Eight of these pads in each stacker keep its mast sections and fork carriage from moving sideways, by sliding on greased steel webs at up to about 0.1 m/s under as much as 1 kN. Each sits in the end of a roller's stub or pin, in a pocket of 24 mm diameter and 9 mm depth; the web runs 3.2 mm beyond the stub's end, and shims of 0.5 to 3.5 mm under the pad must be able to set the play to 0.2 mm. With 60 trucks a year that makes 480 pads, which must be replaceable without touching the stub.

Pocket and gap together are 12.2 mm deep. Less 0.2 mm of play, pad and shims share 12 mm, so a 10 mm pad sits on 2 mm of shims in the middle of their range. It then stands 3 mm out of the stub and keeps 7 mm in the pocket.

Phosphor bronze runs well on greased steel and wears before the web does. The running face is about 22 mm across inside its chamfer, or 378 mm², so 1 kN presses with only 2.6 MPa.

The outside is 23.95 mm, a slip fit, so the pad lifts out for new shims. It needs no fastening, because the web shuts it in. The 1 mm chamfer on the running end keeps a sharp edge from scraping the grease away; 0.5 mm on the other end helps it into the pocket. It is turned from bar and parted off.

The model, in build123d:

```python
"""Thrust pad."""

import math
from build123d import *

SLIP = 0.05  # a running or slip-fit shaft is this much under its hole
THRUST_D = 24
THRUST_L = 10


def outline(points):
    """A face through corners (x, y) or (x, y, radius)."""
    corners = []
    for a, b, c in zip(points[-1:] + points, points, points[1:] + points[:1]):
        p, r = Vector(b[:2]), b[2] if len(b) > 2 else 0
        u, v = (Vector(a[:2]) - p).normalized(), (Vector(c[:2]) - p).normalized()
        half = math.radians(u.get_angle(v)) / 2
        corners.append((p + u * r / math.tan(half), p + (u + v).normalized() * (r / math.sin(half) - r), p + v * r / math.tan(half)) if r else (p,))
    with BuildSketch() as face:
        with BuildLine():
            for this, following in zip(corners, corners[1:] + corners[:1]):
                if len(this) == 3:
                    ThreePointArc(*this)
                if (following[0] - this[-1]).length > 1e-6:
                    Line(this[-1], following[0])
        make_face()
    return face.sketch


def broken(profile):
    """A turned profile (diameter, z) or (diameter, z, chamfer) as corners (radius, z)."""
    at, out = [Vector(p[0] / 2, p[1]) for p in profile], []
    for p, a, b, c in zip(profile, at[-1:] + at, at, at[1:] + at[:1]):
        out += [b + (q - b).normalized() * p[2] for q in (a, c)] if len(p) > 2 else [b]
    return [(p.X, p.Y) for p in out]


def section(profile):
    """The half section that is revolved about z."""
    with BuildSketch(Plane.XZ) as half:
        add(outline(broken(profile)))
    return half.sketch


THRUST_PAD = [(0, 0), (THRUST_D - SLIP, 0, 0.5), (THRUST_D - SLIP, THRUST_L, 1), (0, THRUST_L)]

with BuildPart() as part:
    revolve(section(THRUST_PAD), Axis.Z)

result = part.part
```
